Measured from a servo motor's mounting face, its shaft reaches 40 mm forward as a 19 h6 end with a 6 x 6 x 22 parallel key and an M6 thread. A pulley pushed onto it must stop 5 mm ahead of the face. The front bearing, 20 mm bore, lies from 0.5 ahead to 13.5 behind and has to be locked lengthwise on the shaft. The rear one, 15 mm bore, lies from 81 to 92 behind and is pushed forward by a spring.

Between them the rotor's cores and end rings, all of 19 mm bore, fill 21.5 to 73.5 behind. An encoder hub with an 8 H6 bore rests on the shaft's rear end at 100. One central M3 screw holds it, and a 2.1 mm notch in its front face, at 96.8, sets its angle. A belt pulls 390 N at 20 mm ahead; add 150 N lengthwise, 7.16 N·m at peak and 5000 rpm. We build 30,000 a year.

Everything that turns in the motor hangs on this piece, so both ends are stepped to let each part slide on up to its own seat. It is turned from C45 bar, and the journals and both ends are ground between centres.

A 26 mm collar between 13.5 and 21.5 mm stops the front bearing on one side and the rotor on the other. A circlip groove, 19 mm across and 1.3 mm wide, locks the bearing from the front. Bending there is 390 x 19.5 / 673 = 11 MPa, low for C45 even with the notch.

Both journals are 0.01 mm over the bearings' bores. The rotor's seat is knurled and stands 0.04 mm over, which takes up scatter in stamped bores. The pulley stops at the step from 19 to 20 mm.

The keyway is 3.5 mm deep and closed at both ends. At the rear, a 7.995 mm stub keeps the encoder hub true, and a cross hole takes a 2 mm pin for its notch.

CAD program (FreeCAD, mm):

```python
"""Shaft."""

import math
import FreeCAD as App
import Part
from FreeCAD import Vector

PILOT_H = 3
LEAD_IN = 0.4
FRONT_BEARING, REAR_BEARING = (20, 47, 14, 28.6), (15, 35, 11, 21.4)
FRONT_BEARING_Z, REAR_BEARING_Z = -0.5, 81
BEARING_END_Z = FRONT_BEARING_Z + FRONT_BEARING[2]
CLIP_GROOVE_D = 19
CLIP_GROOVE_W = 1.3
SHAFT_D, SHAFT_OUT = 19, 40
KEY_W, KEY_L, KEYWAY_DEPTH, KEY_Z = 6, 22, 3.5, -27.5
END_TAP_D, END_TAP_L, CENTRE_RIM = 6, 12, 0.3
JOURNAL_FROM_Z, JOURNAL_GRIP = -PILOT_H - 2, 0.01  # k6; its step stops a hub short of the bracket
COLLAR_D, CORE_SEAT_D, CORE_GRIP, SHOULDER_D = 26, 19, 0.04, 18.6  # the core's seat has a straight knurl
NECK_D, STUB_D, STUB_Z, SHAFT_END_Z, STUB_TAP_L = 12, 8, 95.5, 100, 8
STUB_PLAY = 0.005  # g5 in the hub's H6 bore, so the hub runs true within 0.01
STATOR_Z = 23.5
STACK_L = 48
BALANCE_T = 2
COLLAR_END_Z = STATOR_Z - BALANCE_T
CORE_END_Z = STATOR_Z + STACK_L + BALANCE_T
HUB_Z = 96.8
HUB_PIN_D = 2
HUB_PIN_L = 4
HUB_PIN_DEPTH = 2.1


def lean(height, angle):
    return height * math.tan(math.radians(angle))


def revolved(profile):
    """A solid of revolution about z through (radius, z)."""
    points = [Vector(r, 0, z) for r, z in profile]
    face = Part.Face(Part.makePolygon(points + points[:1]))
    return Part.makeSolid(face.revolve(Vector(0, 0, 0), Vector(0, 0, 1), 360))


def tapped_hole(d, pitch, depth):
    """A blind tapped hole going down from z = 0: the thread, then the tap drill and its point."""
    core, end = (d - pitch) / 2, depth + 2 * pitch
    return revolved([(0, 0), (d / 2, 0), (d / 2, -depth), (core, -depth), (core, -end), (0, -end - lean(core, 20))])


FRONT_JOURNAL_D, REAR_JOURNAL_D = FRONT_BEARING[0] + JOURNAL_GRIP, REAR_BEARING[0] + JOURNAL_GRIP
REAR_JOURNAL_END_Z = REAR_BEARING_Z + REAR_BEARING[2] + 0.8
FRONT_STEPS = [(SHAFT_D - 0.01, -SHAFT_OUT, JOURNAL_FROM_Z), (FRONT_JOURNAL_D, JOURNAL_FROM_Z, BEARING_END_Z), (COLLAR_D, BEARING_END_Z, COLLAR_END_Z)]
REAR_STEPS = [(STUB_D - STUB_PLAY, SHAFT_END_Z, STUB_Z), (NECK_D, STUB_Z, REAR_JOURNAL_END_Z), (REAR_JOURNAL_D, REAR_JOURNAL_END_Z, REAR_BEARING_Z),
              (SHOULDER_D, REAR_BEARING_Z, CORE_END_Z + 1), (CORE_SEAT_D + CORE_GRIP, CORE_END_Z + 1, COLLAR_END_Z), (COLLAR_D, COLLAR_END_Z, BEARING_END_Z)]
HUB_PIN_SEAT = Vector(0, STUB_D / 2 - HUB_PIN_DEPTH, HUB_Z)


def stepped(steps):
    """A shaft's profile from its end inward, with a lead-in at each step."""
    points, before = [], 0
    for d, start, end in steps:
        edge = LEAD_IN if d - before > 4 * LEAD_IN else (d - before) / 2
        points += [(d / 2 - edge, start), (d / 2, start + math.copysign(LEAD_IN, end - start)), (d / 2, end)]
        before = d
    return [p for p, q in zip(points, [(0, 0)] + points) if math.dist(p, q) > 1e-6]


def centre_hole(tap_d):
    """A 60 degree centre in the mouth of a thread."""
    radius = tap_d / 2 + CENTRE_RIM
    return revolved([(0, 0), (radius, 0), (0, -lean(radius, 60))])


def slot(length, width, height, centre):
    """A round-ended slot along z, going up along y from its centre."""
    r, s = width / 2, (length - width) / 2
    a, b = centre + Vector(-r, 0, -s), centre + Vector(-r, 0, s)
    c, d = centre + Vector(r, 0, s), centre + Vector(r, 0, -s)
    wire = Part.Wire([
        Part.LineSegment(a, b).toShape(),
        Part.Arc(b, centre + Vector(0, 0, s + r), c).toShape(),
        Part.LineSegment(c, d).toShape(),
        Part.Arc(d, centre + Vector(0, 0, -s - r), a).toShape(),
    ])
    return Part.Face(wire).extrude(Vector(0, height, 0))


part = revolved([(0, -SHAFT_OUT), *stepped(FRONT_STEPS)[:-1], *stepped(REAR_STEPS)[-2::-1], (0, SHAFT_END_Z)])

groove_base = Vector(0, 0, FRONT_BEARING_Z - CLIP_GROOVE_W)
groove = Part.makeCylinder(COLLAR_D / 2, CLIP_GROOVE_W, groove_base)
groove = groove.cut(Part.makeCylinder(CLIP_GROOVE_D / 2, CLIP_GROOVE_W, groove_base))
part = part.cut(groove)

part = part.cut(slot(KEY_L, KEY_W, KEY_W, Vector(0, SHAFT_D / 2 - KEYWAY_DEPTH, KEY_Z)))

front_end = App.Placement(Vector(0, 0, -SHAFT_OUT), App.Rotation(Vector(1, 0, 0), 180))
for hole in (tapped_hole(END_TAP_D, 1, END_TAP_L), centre_hole(END_TAP_D)):
    part = part.cut(hole.transformed(front_end.toMatrix()))
for hole in (tapped_hole(3, 0.5, STUB_TAP_L), centre_hole(3)):
    part = part.cut(hole.translated(Vector(0, 0, SHAFT_END_Z)))

part = part.cut(Part.makeCylinder(HUB_PIN_D / 2, HUB_PIN_L, HUB_PIN_SEAT, Vector(0, 1, 0)))

result = part
Part.show(result)
```
